We need the bright rim round the eye window of a toy robot's head. It also keeps the window's lens in.

Datum: head centre, y back, z up. The front shell has a recess 0.9 mm below the head's curved surface. Seen from the front it takes a rim 34 wide, from z = −1.7 to 17.8, with rounded corners, and leaves 0.1 clear all round; its walls flare forward from a point at y = 20, z = 4. The visible window is 29 wide, from z = 0.9 to 16. The lens lies 0.95 below the head's surface and reaches 0.8 beyond the window all round. Around the lens's pocket the shell has a wall about 1.7 thick and several millimetres deep. Under the window, at x = ±8, a rib about 3 wide backs this wall from below.

The only load is a child's fingers. The rim must look like metal and sit true to the window. Volume is 200,000 a year.

A metallic look at this price means moulded ABS sprayed silver. The frame follows the head's curve and stands 0.2 mm proud, which gives it a crisp edge; down to the recess floor it is 1.1 mm thick.

Its opening is the window itself, so it laps the lens by 0.8 mm all round and traps it with 0.05 mm to spare. The lens needs no glue that could creep into view. The rim is about 2.5 mm wide at the sides and 1.8 mm at the top.

Two pegs of 1.2 mm, at x = ±8 under the window, go into the wall round the pocket. The wall slants while they run straight back, so their 1.3 mm holes pass its underside by up to 0.2 mm, into the ribs that back it there. The pegs set the frame true while cement on the recess floor dries. Their ends are chamfered to find the holes. The walls stand 0.1 mm inside the recess and flare with it, which also frees the piece from its mould.

The model, in CadQuery:

```python
"""Visor frame."""

import math
import cadquery as cq

LEAD_IN = 0.3  # the pegs' chamfer is half of this
HEAD_ROWS = [(0, 24.8, 2.5, 0.4), (4, 24.5, 2.5, 0.4), (8, 23.7, 2.6, 0.3), (11.6, 22.5, 2.7, 0.2), (14.8, 20.8, 2.7, 0.1), (17.5, 18.8, 2.2, 0), (19.6, 16.4, 0.9, 0), (21.2, 13.6, 0, 0)]
FRAME = (17, -1.7, 17.8, 1.3, 3)
WINDOW = (14.5, 0.9, 16, 1.1, 1.4)
VISOR_APEX, VISOR_PLANE = cq.Vector(0, 20, 4), -20  # its walls flare from this point
FRAME_PROUD, FRAME_SEAT = 0.2, -0.9
FRAME_PEG = (8, -0.7, 1.2, 2.4)  # x, z, diameter, length


def head_ring(r, chin, brow, turn):
    """A point (y, z) of a section of the head; turn 0 is straight back, 90 up."""
    turn = math.radians(turn % 360)
    r += (brow if math.pi / 2 < turn < math.pi else chin if math.pi < turn < 1.5 * math.pi else 0) * math.sin(2 * turn) ** 2
    return r * math.cos(turn), r * math.sin(turn)


def oval(grow=0.0):
    """The head's surface, moved out by grow."""
    rows = [(-x, *rest) for x, *rest in HEAD_ROWS[:0:-1]] + HEAD_ROWS
    sections = []
    for k, (x, r, chin, brow) in enumerate(rows):
        a, b = rows[max(k - 1, 0)], rows[min(k + 1, len(rows) - 1)]
        slope = math.atan2(a[1] - b[1], b[0] - a[0])
        points = [cq.Vector(x + grow * math.sin(slope), *head_ring(r + grow * math.cos(slope), chin, brow, turn)) for turn in range(30, 390, 15)]
        edge = cq.Edge.makeSpline(points, periodic=True, parameters=list(range(len(points) + 1)))
        sections.append(cq.Wire.assembleEdges([edge]))
    return cq.Solid.makeLoft(sections)


def head_row(x):
    """Radius, chin and brow of the head's section at x."""
    a, b = next((a, b) for a, b in zip(HEAD_ROWS, HEAD_ROWS[1:]) if abs(x) <= b[0])
    return [u + (v - u) * (abs(x) - a[0]) / (b[0] - a[0]) for u, v in zip(a[1:], b[1:])]


def on_face(x, z):
    """The point of the head's front surface at x and z."""
    row = head_row(x)
    return cq.Vector(x, min((head_ring(*row, turn / 4) for turn in range(360, 1080)), key=lambda p: abs(p[1] - z))[0], z)


def flared(wire, apex, near, far):
    """A solid whose walls run from the apex through a wire, between two shares of that distance."""
    return cq.Solid.makeLoft(
        [
            wire.transformGeometry(cq.Matrix([[f, 0, 0, apex.x * (1 - f)], [0, f, 0, apex.y * (1 - f)], [0, 0, f, apex.z * (1 - f)]]))
            for f in (near, far)
        ],
        True,
    )


def visor(size, back=-4.0):
    """The flared prism of the visor's frame or window, from y = back forward."""
    half, bottom, top, bow, radius = size

    def seen(x, z):
        point = on_face(x, z) - VISOR_APEX
        point = VISOR_APEX + point * ((VISOR_PLANE - VISOR_APEX.y) / point.y)
        return point.x, point.z

    figure = (
        cq.Workplane("XZ", origin=(0, VISOR_PLANE, 0))
        .moveTo(*seen(half, bottom + bow))
        .threePointArc(seen(half + 0.1, (bottom + top) / 2), seen(half - 0.3, top - bow))
        .threePointArc(seen(0, top), seen(0.3 - half, top - bow))
        .threePointArc(seen(-half - 0.1, (bottom + top) / 2), seen(-half, bottom + bow))
        .threePointArc(seen(0, bottom), seen(half, bottom + bow))
        .close()
        .val()
    )
    figure = figure.fillet2D(radius, figure.Vertices())
    return flared(figure, VISOR_APEX, (back - VISOR_APEX.y) / (VISOR_PLANE - VISOR_APEX.y), 1.3)


def peg_root():
    return on_face(*FRAME_PEG[:2]) - cq.Vector(0, FRAME_SEAT, 0)


def frame_pegs():
    return (
        cq.Workplane("XZ", origin=(peg_root() - cq.Vector(0, 0.5, 0)).toTuple())
        .circle(FRAME_PEG[2] / 2)
        .extrude(-(FRAME_PEG[3] + 0.5))
        .faces(">Y")
        .edges()
        .chamfer(LEAD_IN / 2)
        .mirror("YZ", union=True)
    )


frame = (
    cq.Workplane(obj=oval(FRAME_PROUD))
    .intersect(cq.Workplane(obj=visor(FRAME)))
    .cut(cq.Workplane(obj=oval(FRAME_SEAT)))
    .cut(cq.Workplane(obj=visor(WINDOW, -2)))
    .union(frame_pegs())
)

result = frame
```
